Behind the socket panel of a paint robot, this seal keeps purge air in and solvent vapour out. The panel is a flat plate of 184 × 114 mm with 8 mm corner radii. It is held on a machined cast face by four M6 screws, 82 mm to each side of the middle and 47 mm above and below it. The cast face has a window of 144 × 80 mm with 12 mm corner radii, centred on the same point, for the cables. The overpressure is only a few millibar, but the seal meets white spirit and xylene vapour for years. 300 robots are built each year.

Resistance to white spirit and xylene settles the material: FKM rubber. The pressure is tiny and both faces are flat, so a ring cut from 1 mm sheet is enough, with no groove to machine.

The outline follows the plate and the opening follows the window. This leaves a band 20 mm wide at the sides and 17 mm above and below. The four holes are 6.6 mm, so the M6 screws pass freely and also place the gasket. Each keeps 6.7 mm of rubber to the outer edge.

The screws squeeze the sheet by a fifth, to 0.8 mm, which takes up small unevenness in the two faces.

CAD program (build123d, mm):

```python
"""Connector gasket."""

import math
from typing import NamedTuple
from build123d import *

HERE = Location()
FLIP = Rot(180, 0, 0)
PITCH = {3: 0.5, 4: 0.7, 5: 0.8, 6: 1, 8: 1.25, 10: 1.5, 12: 1.75, 14: 1.5, 16: 2, 24: 2, 36: 1.5}
CLEARANCE = {3: 3.4, 4: 4.5, 5: 5.5, 6: 6.6, 8: 9, 10: 11, 12: 13.5, 16: 17.5}
POINT = math.tan(math.radians(31))  # of a 118 degree drill


def up(z):
    return Pos(0, 0, z)


def turn(angle):
    return Rot(0, 0, angle)


def polar(r, angle, x=0, y=0):
    return x + r * math.cos(math.radians(angle)), y + r * math.sin(math.radians(angle))


def ring(r, count, start=0):
    return [polar(r, start + 360 * k / count) for k in range(count)]


def corners(x, y):
    return [(x, y), (-x, y), (-x, -y), (x, -y)]


def front(x):
    """A face that looks forward; its x and y are the link's y and z."""
    return Plane.YZ.offset(x).location


def point(frame, x=0, y=0, z=0):
    return [round(v, 4) for v in (frame * Pos(x, y, z)).position]


class Screws(NamedTuple):
    """A set of screws. Each place lies on the joint face, with z toward the head; grip is what the screw clamps."""
    places: list
    d: int
    length: int
    grip: float
    kind: str = "Cap screw"


def on(face, spots):
    return [face * Pos(x, y) for x, y in spots]


def spun(profile):
    return Solid.revolve(Face(Wire.make_polygon([(r, 0, z) for r, z in profile])), 360, Axis.Z)


def drill(holes):
    """Cuts the holes from the part that is being built."""
    cutters = []
    for hole in holes:
        r = hole.d / 2
        core = (hole.d - PITCH[hole.d]) / 2 if hole.thread else r
        if hole.seat:
            mouth = [(0, hole.seat[1]), (hole.seat[0] / 2, hole.seat[1]), (hole.seat[0] / 2, 0), (r, 0)]
        elif hole.sink:
            mouth = [(0, 0.2), (hole.sink / 2 + 0.2, 0.2), (r, r - hole.sink / 2)]
        else:
            mouth = [(0, 1), (r, 1)]
        step = [(r, -hole.thread), (core, -hole.thread)] if hole.thread else []
        cutters.append(hole.at * turn(20) * spun([*mouth, *step, (core, -hole.depth), (0, -hole.depth - core * POINT)]))
    add(cutters, mode=Mode.SUBTRACT)


def disc(r, x=0, y=0):
    return Face(Wire.make_circle(r, Plane((x, y, 0))))


def shape(points, r=0, grow=0):
    """A polygon, anticlockwise, with its corners rounded to r or to a corner's own third number; grow moves the outline outward."""
    edges, ends = [], []
    for before, corner, after in zip([points[-1], *points], points, [*points[1:], points[0]]):
        p = Vector(*corner[:2])
        a, b = (p - Vector(*before[:2])).normalized(), (Vector(*after[:2]) - p).normalized()
        bend = math.atan2(a.cross(b).Z, a.dot(b))
        out = Vector(a.Y + b.Y, -a.X - b.X).normalized()
        p += out * grow / math.cos(bend / 2)
        radius = corner[2] if len(corner) > 2 else r
        radius = radius and max(radius + math.copysign(1, bend) * grow, 1)
        back = radius * abs(math.tan(bend / 2))
        ends.append((p - a * back, p + b * back))
        if radius:
            edges.append(Edge.make_three_point_arc(ends[-1][0], p - out * math.copysign(radius, bend) * (1 / math.cos(bend / 2) - 1), ends[-1][1]))
    edges += [Edge.make_line(p[1], q[0]) for p, q in zip(ends, [*ends[1:], ends[0]]) if (p[1] - q[0]).length > 1e-6]
    face = Face(Wire(edges))
    return face if face.normal_at().Z > 0 else -face


def oblong(x0, x1, y0, y1, r=0, grow=0):
    return shape([(x0, y0), (x1, y0), (x1, y1), (x0, y1)], r, grow)


def prism(sketch, z0, z1, at=HERE, mode=Mode.ADD):
    extrude(at * up(z0) * sketch, z1 - z0, dir=Axis(at).direction, mode=mode)


FOOT_R = 310
FOOT_WALL = 16
CONNECTOR_FACE = Pos(-330, 0, 70) * turn(180) * front(0)
CONNECTOR_OUTLINE, CONNECTOR_WINDOW = (-92, 92, -57, 57, 8), (-72, 72, -40, 40, 12)
CONNECTOR_PLATE = 6
CONNECTOR_SCREWS = Screws(on(CONNECTOR_FACE, corners(82, 47)), 6, 16, CONNECTOR_PLATE)
BOTTOM_R, BOTTOM_FACE = 308, up(6) * FLIP  # the cover that keeps the purge air in
BOTTOM_SCREWS = Screws(on(BOTTOM_FACE, ring(301.5, 24, 7.5)), 4, 12, 4, "Countersunk screw")
TAIL_BACK = -392
TAIL_TOP = 530
TAIL_FACE = Pos(TAIL_BACK, 0, 400) * turn(180) * front(0)
TAIL_SCREWS = Screws(on(TAIL_FACE, [*corners(108, 60), *corners(50, 104)]), 6, 16, 6)
CAP_FACE = Pos(-257, 0, TAIL_TOP)
CAP_SCREWS = Screws(on(CAP_FACE, corners(112, 116)), 6, 20, 10)
TAIL_COVER, CAP_OUTLINE = (-120, 120, -116, 116, 30), (-128, 128, -130, 130, 16)
LEG_R, LEG_HALF, LEG_STEP, LEG_END, BOX_HALF = 128, 122, -262, -420, 136  # from the shoulder axis
HOOD_ROWS = [(0, -110, 162, 176, 70), (148, -98, 150, 152, 66), (206, -74, 62, 140, 56)]  # height, back, front, half height, corner
HOOD_SCREWS = Screws(on(HERE, [(x, side * 167) for x in (-25, 77) for side in (1, -1)]), 6, 25, 14)
COVER_SCREWS = Screws(on(HERE, [(0, 118), *[(side * x, z) for side in (1, -1) for x, z in ((112, -125), (126, -285))]]), 6, 20, 10)


def leg_box_outline(grow):
    return shape([(-BOX_HALF, LEG_END, 48), (BOX_HALF, LEG_END, 48), (BOX_HALF, LEG_STEP, 24), (-BOX_HALF, LEG_STEP, 24)], grow=grow)


def leg_room_outline(grow):
    return shape([(-116, LEG_END + 14, 36), (116, LEG_END + 14, 36), (116, LEG_STEP - 14, 10), (102, LEG_STEP + 4, 10), (102, 106, 100), (-102, 106, 100),
                  (-102, LEG_STEP + 4, 10), (-116, LEG_STEP - 14, 10)], grow=grow)


def hood_outline(row, grow):
    _, back, ahead, half, corner = row
    return oblong(back, ahead, -half, half, corner, grow)


def hood_room_outline(grow):
    return oblong(-99, 150, -159, 159, 62, grow)


def drive_cover_outline(grow):
    return shape([(-LEG_HALF, LEG_END + 40, 20), (LEG_HALF, LEG_END + 40, 20), (LEG_HALF, 121, 120), (-LEG_HALF, 121, 120)], grow=grow)


DISC_R = 162
DISC_THICK = 8
HATCH, HATCH_OPENING, HATCH_THICK = (-129, 129, -99, 99, 45), (-96, 96, -68, 68, 36), 6
HATCH_BOLTS = Screws(on(HERE, [*corners(85, 85), *corners(115, 53)]), 8, 20, HATCH_THICK, "Hexagon bolt")
FRONT_COVER = (-126, 126, -235, 235, 30)
FRONT_BOLTS = Screws(on(HERE, [*corners(110, 192), *corners(110, 64), *corners(65, 220)]), 8, 20, HATCH_THICK, "Hexagon bolt")
REAR_COVER, REAR_OPENING = (-62, 62, -135, 135, 8), (-34, 34, -105, 105, 16)
REAR_BOLTS = Screws(on(HERE, [*corners(49, 120), (49, 0), (-49, 0)]), 8, 16, HATCH_THICK, "Hexagon bolt")
DISC_SCREWS = Screws(on(HERE, ring(155, 16, 11.25)), 5, 20, DISC_THICK, "Countersunk screw")
HUB_BORE = 38
HUB_CAP = 5
HUB_CAP_R = 52
LID_OPENING = (28, 165, -54, 54, 35)
LID_SCREWS = Screws(on(HERE, [(x, side * y) for x, y in ((42, 78), (146, 64)) for side in (1, -1)]), 5, 16, 7)
HUB_CAP_SCREWS = Screws(on(HERE, ring(45, 4, 45)), 4, 12, HUB_CAP, "Countersunk screw")


def lid_points(inset):
    """The cover's outline on the housing's slanted face: blunt and rounded at the back, and tapering to a round nose ahead."""
    back, ahead, half = 1 + 0.8 * inset, 226 - 1.9 * inset, 105 - inset
    side = [(0.03, 0.62), (0.11, 0.92), (0.27, 0.98), (0.52, 0.86), (0.76, 0.65), (0.93, 0.36)]
    return [(back + a * (ahead - back), b * half) for a, b in [(0, 0), *[(a, -b) for a, b in side], (1, 0), *side[::-1]]]


GASKET = 1
GASKETS = {  # outline, opening, the cover's screws and the frame that they are given in
    "Bottom gasket": (disc(BOTTOM_R), disc(FOOT_R - FOOT_WALL + 1), BOTTOM_SCREWS, BOTTOM_FACE),
    "Connector gasket": (oblong(*CONNECTOR_OUTLINE), oblong(*CONNECTOR_WINDOW), CONNECTOR_SCREWS, CONNECTOR_FACE),
    "Tail cover gasket": (oblong(*TAIL_COVER), oblong(-92, 92, -92, 92, 8), TAIL_SCREWS, TAIL_FACE),
    "Tail cap gasket": (oblong(*CAP_OUTLINE), oblong(-112, 112, -112, 112, 30), CAP_SCREWS, CAP_FACE),
    "Drive cover gasket": (disc(LEG_R) + drive_cover_outline(0) + leg_box_outline(0), leg_room_outline(2), COVER_SCREWS, HERE),
    "Hood gasket": (hood_outline(HOOD_ROWS[0], 0), hood_room_outline(1), HOOD_SCREWS, HERE),
    "Hatch gasket": (oblong(*HATCH), oblong(*HATCH_OPENING, 8), HATCH_BOLTS, HERE),
    "Front gasket": (oblong(*FRONT_COVER), oblong(*FRONT_COVER, -28), FRONT_BOLTS, HERE),
    "Rear gasket": (oblong(*REAR_COVER), oblong(*REAR_OPENING), REAR_BOLTS, HERE),
    "Elbow disc gasket": (disc(DISC_R), disc(148), DISC_SCREWS, HERE),
    "Elbow cover gasket": (shape(lid_points(0), 20), oblong(*LID_OPENING), LID_SCREWS, HERE),
    "Hub cap gasket": (disc(HUB_CAP_R), disc(HUB_BORE), HUB_CAP_SCREWS, HERE)}


def gasket_outline(name):
    outline, opening, screws, frame = GASKETS[name]
    with BuildSketch() as sheet:
        add(outline)
        add(opening, mode=Mode.SUBTRACT)
        with Locations(*[tuple(point(frame.inverse() * at)[:2]) for at in screws.places]):
            Circle(CLEARANCE[screws.d] / 2, mode=Mode.SUBTRACT)
    return sheet.face()


name = "Connector gasket"
sketch = gasket_outline(name)
thickness = GASKET
holes = ()
at = HERE

with BuildPart() as plate:
    prism(sketch, 0, thickness, at)
    if holes:
        drill(holes)

result = plate.part
```
